A riveter's nose sleeve screws into the body to a depth that the user sets. This piece keeps it there.

- Sleeve: M20 × 1 outside thread.
- Body: flat front face, 29 mm across, square to the thread. This face is the datum.
- A band on the sleeve, 22 mm across, begins 7 mm in front of the datum and must not be touched.
- Besides its own tightening force it carries the riveting thrust, 11 kN at most, which pushes the sleeve back toward the body. Tightening draws the sleeve forward by the play in the body's thread, so the thrust reaches the body through this piece. It must bear 14 kN.
- It is loosened now and then with an ordinary spanner, outdoors, with oily hands.
- Quantity: 8,000 a year.

Jamming a nut against the body's face locks the sleeve at any depth, and needs no extra feature on either neighbour.

Free-cutting 11SMnPb30, cold drawn, will do. Over four full pitches the nut's thread has a shear area of about π × 20 × 4 × 0.75 = 188 mm², so 14 kN gives 74 N/mm², and 149 N/mm² with as much again from tightening; the steel yields in shear at about 215 N/mm². On the 258 mm² of contact face the same loads press with 54 and 108 N/mm², and the body's die-cast aluminium yields at about 160 N/mm². Hexagon bar gives the spanner flats for nothing: the piece is only faced, drilled, tapped and parted off, then blackened.

At 27 mm across flats the wall outside the thread is 3.5 mm, and the contact face lies within the body's 29 mm. The thickness is 5.5 mm, which gives five pitches of thread and leaves 1.5 mm to the band on the sleeve. The corners are chamfered on both sides, so either face can go against the body.

The model, in OpenSCAD:

```openscad
// Lock nut.

$fn = 96;

sleeve_thread = 20;
nut_af = 27;
nut_t = 5.5;

nut_corner = nut_af + 5;
nut_chamfer = 1.5;

eps = 0.01;

// Revolves [diameter, z] points about z.
module turned(outline) {
    rotate_extrude()
        polygon([for (p = outline) [p[0] / 2, p[1]]]);
}

intersection() {
    translate([0, 0, -eps])
        cylinder(d = nut_af / cos(30), h = nut_t + 2 * eps, $fn = 6);
    turned([
        [sleeve_thread, 0],
        [nut_af, 0],
        [nut_corner, nut_chamfer],
        [nut_corner, nut_t - nut_chamfer],
        [nut_af, nut_t],
        [sleeve_thread, nut_t]
    ]);
}
```
